- Carries one leg of a walking exoskeleton on the pelvis and sets the hip width.
- Datum: the machine's centre plane, x outward.
- Pelvis beam: a channel 54 mm high and 14.5 mm deep, ending at x = 134. Two M8 clamp screws with 16 mm washers stand in it at x = 104 and 124.
- Hip housing: a pocket 14.12 mm wide, 61 mm high and 2 mm deep, with 3.2 mm corner radii, takes the part's outer end. Two M8 bolts enter that end, 18 mm above and below its middle.
- The outer end must stand anywhere from x = 201 to 248.5. The clamp screws should end the travel.
- The opposite leg has the same part, so neither may cross the centre.
- Load: 95 N m of twist about x from the hip drive, plus the hanging leg.
- Adjusted between patients, so it slides often.
- 200 a year.

Twist is the main load, so the bar fills the channel: 53.9 mm high and 14 mm thick. At 196 mm long it stops 5 mm short of the centre at the narrowest setting and keeps 81.5 mm in the channel at the widest.

The slot for the clamp screws is 8.2 mm wide, with 67.5 mm between its end centres. That is the 20 mm between the screws plus 47.5 mm of travel, so the screws meet the slot's ends at both limits.

Two grooves beside the slot, 10 mm deep, and two windows take out weight. The lands along the slot stay full height under the washers. The outer end stays solid for M8 threads 17 mm deep, and its corners are square to fit the housing's pocket.

It is milled from 7075 and hard anodised against wear.

The part in build123d (millimetres):

```python
"""Width slide. x runs outward and is 0 at the face that the hip housing is bolted to, 201 to 248.5 from the machine's centre plane."""

import math
from build123d import *

HIP_WIDTH, HIP_WIDTHS = 360, (360, 455)
PITCH = {3: 0.5, 4: 0.7, 5: 0.8, 6: 1, 8: 1.25, 10: 1.5, 18: 1}
SHELL_HALF = 18
BOSS_Z = 23
HIP_PAD_PLATE = 2
HIP_PAD_THICK = 12
LEG_X = HIP_WIDTH / 2 + BOSS_Z + HIP_PAD_PLATE + HIP_PAD_THICK
SLIDE_THICK = 14
SLIDE_HEIGHT = 54
SLIDE_LENGTH = 196
SLIDE_BOLT = 18
SLIDE_CLAMPS, SLIDE_SLOT = (104, 124), 8.2
EAR_KEY = 2
CUT = Mode.SUBTRACT
X = Vector(1, 0, 0)


def facing(point, way, x_dir=None):
    """A place at the point, with its z axis along the way."""
    return Plane(origin=point, z_dir=way, x_dir=x_dir).location


def level(z):
    return Plane.XY.offset(z)


def outline(*corners, mode=Mode.ADD):
    """Adds a polygon to the sketch; a corner's third number is its radius."""
    points, stops = [Vector(c[0], c[1]) for c in corners], []
    for k, corner in enumerate(corners):
        here = points[k]
        back, on = (points[k - 1] - here).normalized(), (points[(k + 1) % len(points)] - here).normalized()
        if len(corner) < 3:
            stops.append([here])
            continue
        half = math.acos(back.dot(on)) / 2
        reach, bulge = corner[2] / math.tan(half), corner[2] / math.sin(half) - corner[2]
        stops.append([here + back * reach, here + (back + on).normalized() * bulge, here + on * reach])
    edges = []
    for stop, following in zip(stops, stops[1:] + stops[:1]):
        if len(stop) == 3:
            edges.append(Edge.make_three_point_arc(*stop))
        if (following[0] - stop[-1]).length > 1e-6:
            edges.append(Edge.make_line(stop[-1], following[0]))
    face = Face(Wire(edges))
    add(face if face.normal_at().Z > 0 else -face, mode=mode)


def disc(d, z0, z1, mode=Mode.ADD):
    with Locations((0, 0, (z0 + z1) / 2)):
        Cylinder(d / 2, abs(z1 - z0), mode=mode)


def holes(places, d, depth, mouth=0):
    """Holes down from the places; mouth is the width of a 45 degree lead-in or countersink."""
    with Locations(*places):
        disc(d, -depth, 0, CUT)
        if mouth:
            with Locations((0, 0, -mouth / 2)):
                Cone(d / 2, d / 2 + mouth, mouth, mode=CUT)


def tapped(places, d, depth):
    """Blind threads, with the tap drill two pitches deeper."""
    holes(places, d, depth)
    holes(places, d - PITCH[d], depth + 2 * PITCH[d])


WIDTH_TRAVEL = [(width - HIP_WIDTH) / 2 for width in HIP_WIDTHS]

face = LEG_X - SHELL_HALF + EAR_KEY
inner, outer = SLIDE_CLAMPS[0] - face - WIDTH_TRAVEL[1], SLIDE_CLAMPS[1] - face - WIDTH_TRAVEL[0]
half = SLIDE_HEIGHT / 2 - 0.05
with BuildPart() as part:
    with BuildSketch():
        outline((0, -half), (0, half), (-SLIDE_LENGTH, half, 4), (-SLIDE_LENGTH, -half, 4))
        SlotCenterPoint(((inner + outer) / 2, 0), (outer, 0), SLIDE_SLOT, mode=CUT)
        with Locations((22 - SLIDE_LENGTH, 0)):
            RectangleRounded(28, 34, 9, mode=CUT)
        with Locations((-46, 0)):
            RectangleRounded(34, 26, 9, mode=CUT)
    extrude(amount=SLIDE_THICK)
    with BuildSketch(level(SLIDE_THICK)):
        with Locations(*[((inner + outer) / 2, y) for y in (-15, 15)]):
            SlotCenterToCenter(outer - inner, 10)
    extrude(amount=-10, mode=CUT)
    tapped([facing((0, y, SLIDE_THICK / 2), X) for y in (-SLIDE_BOLT, SLIDE_BOLT)], 8, 17)

result = part.part
```
